Each outer side of a modular breaker has an opening through which an add-on unit can reach the trip mechanism. Until one is fitted, a plug closes it. 2,000,000 plugs are needed a year, one design for both sides.

Depths are from the breaker's side face.

- The opening lies in the floor of a round recess, 11.5 mm across and 0.8 mm deep. It reaches up to 5.4 mm from the recess's centre and must be covered.
- A fixing hole stands 3.6 mm from that centre, on the side away from the opening. It is 2.9 mm wide at the recess floor and 3.0 mm at a depth of 5.8 mm, where it steps out to 3.7 mm. It is free to a depth of 8.7 mm.
- Nothing may project from the side face, since breakers stand side by side.
- A fitter prises the plug out with a small screwdriver and pushes it back by hand.
- The plug must insulate and resist burning.

The plug has to come out and go back, so it snaps in, and the snap must bend without breaking. Flame-retardant PA6 without glass allows that; injection moulding makes disc and stud in one piece.

- **Disc:** 11.2 mm across and 0.8 mm thick. It covers the opening and lies flush in its recess.
- **Stud:** a slot, 1 mm wide at the disc, splits it into two arms, 2 mm wide and up to 0.9 mm thick. Their barbs measure 3.6 mm across and catch behind the step at 5.8 mm.
- **Strain:** the barbs' corners, 1 mm to each side of the middle, meet the round hole first, so each arm gives way by √(1.8² − 1²) − √(1.45² − 1²) = 0.45 mm. Its rounded back lies 0.5 mm from the neutral line. Over 5.2 mm of even arm that is 3 × 0.5 × 0.45/5.2² = 2.5 %, and somewhat less here, since the arm thins toward its tip. Unfilled nylon stands that repeatedly once it has taken up moisture from the air.
- **Room in the slot:** the arms' tips, 1.2 mm beyond the barbs, move 0.45 × (1 + 1.5 × 1.2/5.2) = 0.61 mm; the thinning of the arms adds only about 0.01 mm. An even 1 mm slot would leave each 0.5 mm, and the tips would meet before the barbs are in. So the slot widens evenly from 1 mm at the disc to 1.4 mm at the tips, which leaves each 0.7 mm.
- **Barbs:** they slope both ways, gently for pushing in and steeply for holding, so a firm pull releases them.
- **Flat:** 0.8 mm off the disc's edge opens a gap of about 0.95 mm for the screwdriver. A square edge on the recess floor would give the blade nothing to lift, so the flat has a bevel underneath, 0.4 mm high and 0.4 mm deep. A blade of 2.5 × 0.4 mm can then lean about 37° against the recess's rim and lift the disc. With only 0.5 mm off it would lean 14° and mostly push the disc sideways.

CAD program (build123d, mm):

```python
"""Side plug. The two long arms of its stud have barbs that slope both ways, so it is prised out and pushed back by hand."""

from math import cos, radians, sin
from build123d import *

def polar(radius, angle):
    return Vector(radius * cos(radians(angle)), radius * sin(radians(angle)))


PITCH = 17.5
PLAY = 0.1
PLUG_D = 11.2
PLUG_T = 0.8
SNAP_R, SNAP_ANGLE, SNAP_D, SNAP_L, SNAP_W, SNAP_T, SNAP_BARB = 3.6, 111, 3, 5.8, 2, 0.9, 0.3  # the plug's split stud
SLOT_END = 1.4  # width of the stud's slot at the tips
FLAT, BEVEL = 0.8, 0.4  # taken off the disc's edge, and off the flat's lower edge


def outline(*points):
    """A polygon; a third number rounds that corner."""
    with BuildSketch() as shape:
        with BuildLine():
            Polyline([tuple(p)[:2] for p in points], close=True)
        make_face()
        for x, y, *radius in points:
            if any(radius):
                fillet(shape.vertices().sort_by_distance((x, y, 0))[0], radius[0])
    return shape.sketch


def turned(*profile):
    """A round piece from its half section."""
    with BuildPart() as piece:
        with BuildSketch(Plane.XZ):
            add(outline(*profile))
        revolve(axis=Axis.Z)
    return piece.part


r, crest = SNAP_D / 2 - PLAY, SNAP_D / 2 + SNAP_BARB
with BuildPart() as plug:
    with Locations(polar(SNAP_R, SNAP_ANGLE)):
        add(turned((r, -PLUG_T), (r, 0.05 - SNAP_L), (crest, -SNAP_L - 0.15), (crest, -SNAP_L - 0.4), (r - 0.1, -SNAP_L - 1.4),
                   (0, -SNAP_L - 1.4), (0, -PLUG_T)))
        Box(SNAP_W, PLUG_D, PITCH, mode=Mode.INTERSECT)
    for z, width in ((-SNAP_L - 1.4, SLOT_END), (-PLUG_T, 2 * (r - SNAP_T))):  # the slot widens, so that the tips don't meet
        with BuildSketch(Plane.XY.offset(z)):
            with Locations(polar(SNAP_R, SNAP_ANGLE)):
                Rectangle(PLUG_D, width)
    loft(ruled=True, mode=Mode.SUBTRACT)
    add(turned((0, 0), (PLUG_D / 2, 0, 0.2), (PLUG_D / 2, -PLUG_T), (0, -PLUG_T)))
    with Locations(Location(polar(PLUG_D / 2 + 1 - FLAT, 147), 147)):  # flat for prising it out
        Box(2, PLUG_D, 2 * PLUG_T, mode=Mode.SUBTRACT)
    with Locations(Location(polar(PLUG_D / 2 - FLAT, 147) - (0, 0, PLUG_T), 147)):  # bevel under the flat, for the blade's tip
        Box(BEVEL * 2**0.5, PLUG_D, BEVEL * 2**0.5, rotation=(0, 45, 0), mode=Mode.SUBTRACT)

result = plug.part
```
